Seal the joint between a motor's cast housing and its plastic encoder cap to IP65. The metal side reaches 110 °C for long periods. When tight, the joint is 0.5 mm high.

From the motor's axis: the cap's rim is 59.4 across its flats, with each corner cut away by a flute whose flanks lie at 19.7. Inside the rim the cap is hollow: a 53 circle, crossed by two bays 24 wide and 55.4 long, one along x and one along y. A round pilot, 49 in diameter, stands up from the housing inside the joint. Four M2.5 screws clamp the cap at (26.5, 16.5), (16.5, -26.5), (-26.5, -16.5) and (-16.5, 26.5).

Four other screws hold the housing, with heads of 5.5 diameter at the mirror-image places, x reversed. The cap has notches round them, 3.3 from each screw's centre, and these heads stay outside the seal. One gasket per motor makes 20,000 a year.

Nitrile rubber hardens at a steady 110 °C, so the sheet is FKM. At 0.6 mm thick it is squeezed by 0.1 mm, or 17 %, in the 0.5 mm joint. The outline is flat, so a steel-rule die cuts it in one stroke and needs little tooling.

The outside follows the cap's rim. The inside is 49.4 mm, 0.2 mm clear of the pilot, which centres the gasket while the cap goes on. The clamping screws pass 3 mm holes.

Round the housing's screw heads the notches are 3.1 mm from each centre. That clears the heads by 0.35 mm and reaches 0.2 mm beyond the cap's own edge, so the rim has rubber under its full width. The band is narrowest there, 3.4 mm, and the rim presses still less of it: between notch and bay it is only 16.5 - 3.3 - 12 = 1.2 mm wide. That is the width that seals, so those four places should be watched in the water test.

The model, in CadQuery:

```python
"""Cap gasket."""

import math
import cadquery as cq

SQUARE = 60
SHOULDER = 20  # from the axis to the flank of a corner flute
SHOULDER_R = 2
FLUTE_R = 5
SCREW_OUT, SCREW_ASIDE = 26.5, 16.5  # the body screws stand in the shoulders, in two pinwheels
TIE_SCREWS = [(-SCREW_OUT, SCREW_ASIDE), (-SCREW_ASIDE, -SCREW_OUT), (SCREW_OUT, -SCREW_ASIDE), (SCREW_ASIDE, SCREW_OUT)]
CAP_SCREWS = [(-x, y) for x, y in TIE_SCREWS]
REAR_PILOT_D = 49
GASKET_T = 0.6
CAP_INSET = 0.3
NOTCH_W = 6.6


def fluted(height, inset=0):
    """The body's section: a square with a flute in each corner, for the mounting screws' key."""
    across, between = SQUARE - 2 * inset, 2 * (SHOULDER - inset)
    return (
        cq.Workplane("XY")
        .rect(across, between)
        .extrude(height)
        .union(cq.Workplane("XY").rect(between, across).extrude(height))
        .edges("|Z")
        .filter(lambda e: abs(abs(e.Center().x) - abs(e.Center().y)) < 0.01)
        .fillet(FLUTE_R + inset)
        .edges("|Z")
        .filter(lambda e: max(abs(e.Center().x), abs(e.Center().y)) > across / 2 - 0.01)
        .fillet(SHOULDER_R - inset)
    )


def screw_notches(height, width):
    """Corners taken out of the shoulders, round the tie screws' heads."""
    return (
        cq.Workplane("XY")
        .pushPoints([(x + math.copysign(2, x), y + math.copysign(2, y)) for x, y in TIE_SCREWS])
        .rect(width + 4, width + 4)
        .extrude(height)
        .edges("|Z")
        .fillet(width / 2)
    )


gasket = (
    fluted(GASKET_T, CAP_INSET)
    .cut(screw_notches(GASKET_T, NOTCH_W - 0.4))
    .cut(cq.Workplane("XY").circle(REAR_PILOT_D / 2 + 0.2).extrude(GASKET_T))
    .cut(cq.Workplane("XY").pushPoints(CAP_SCREWS).circle(1.5).extrude(GASKET_T))
)

result = gasket
```
